A crate gripper hangs from a flat aluminium plate, 20 mm thick. Under each long side of the plate runs a beam that carries two legs. The legs guide the crate; they don't lift it.

- Plate joint: pairs of M8 screws 30 mm apart, at 200 mm to each side of the beam's middle.
- Legs: 60 mm wide, centred 253 mm to each side of the middle, on the beam's outer face. Each has four M8 holes, 30 mm apart along the beam and 40 mm apart in height.
- Worst load: 490 N across the beam at one leg, 332 mm below the beam's middle.
- A sensor stand sits on the same face, and its place along the beam is set at installation.
- Nothing may reach beyond 298 mm from the middle.
- 2,000 beams a year, for 1,000 grippers.

The sensor's free position points to a slotted profile. I take stock 40 × 80 mm profile in 6063-T6 with 8 mm slots and saw it to length. No hole is drilled: legs, plate and sensor all hold on slot nuts.

The 80 mm side stands upright. It has two slots 40 mm apart, which match the legs' holes. The side load twists a leg with 490 N × 332 mm = 163 N m, so the two slots pull and push with about 4 kN. Over a 50 mm nut and two 4.3 mm lips that is some 10 MPa in shear.

The length is 566 mm. The ends lie flush with the legs' outer edges, so each leg is backed over its full width, and 15 mm stay free to the limit.

The sawn edges are brushed.

The part in FreeCAD (millimetres):

```python
"""Gripper beam."""

import math
import FreeCAD as App
import Part
from FreeCAD import Vector

CRATE_INSIDE = (568, 368)
CRATE_PLAY = 2
BEAM_L = CRATE_INSIDE[0] - CRATE_PLAY
BEAM_W = 40
BEAM_H = 80


def polar(r, angle):
    return r * math.cos(math.radians(angle)), r * math.sin(math.radians(angle))


def ring(circle, count):
    """Points evenly spaced on a level circle."""
    return [polar(circle / 2, 360 * k / count) for k in range(count)]


def outline(*points):
    """A face through corners (u, v)."""
    corners = [Vector(-BEAM_L / 2, u, v) for u, v in points]
    return Part.Face(Part.makePolygon(corners + corners[:1]))


SLOT_PITCH = 40
SLOT_LIP = 4.3


def beam_section():
    """Slot 8 profile, 40 x 80: its outline and its hollows, as corners."""
    slot = [(-4.1, 0), (-4.1, SLOT_LIP), (-10, SLOT_LIP), (-10, 7.5), (-5.3, 12.2), (5.3, 12.2), (10, 7.5), (10, SLOT_LIP), (4.1, SLOT_LIP), (4.1, 0)]
    w, h = BEAM_W / 2, BEAM_H / 2
    half = [(-w + 1.5, -h), *[(u, v - h) for u, v in slot], (w - 1.5, -h), (w, 1.5 - h), *[(w - v, c + u) for c in (-SLOT_PITCH / 2, SLOT_PITCH / 2) for u, v in slot], (w, h - 1.5)]
    hollow = [(-17, -7), (-10, -7), (-4, -13), (4, -13), (10, -7), (17, -7)]
    cores = [[(u, v + c) for u, v in ring(8, 12)] for c in (-SLOT_PITCH / 2, SLOT_PITCH / 2)]
    return half + [(-u, -v) for u, v in half], [hollow + [(-u, -v) for u, v in hollow], *cores]


rim, hollows = beam_section()
along = Vector(BEAM_L, 0, 0)
part = outline(*rim).extrude(along)
for hollow in hollows:
    part = part.cut(outline(*hollow).extrude(along))

result = part
Part.show(result)
```
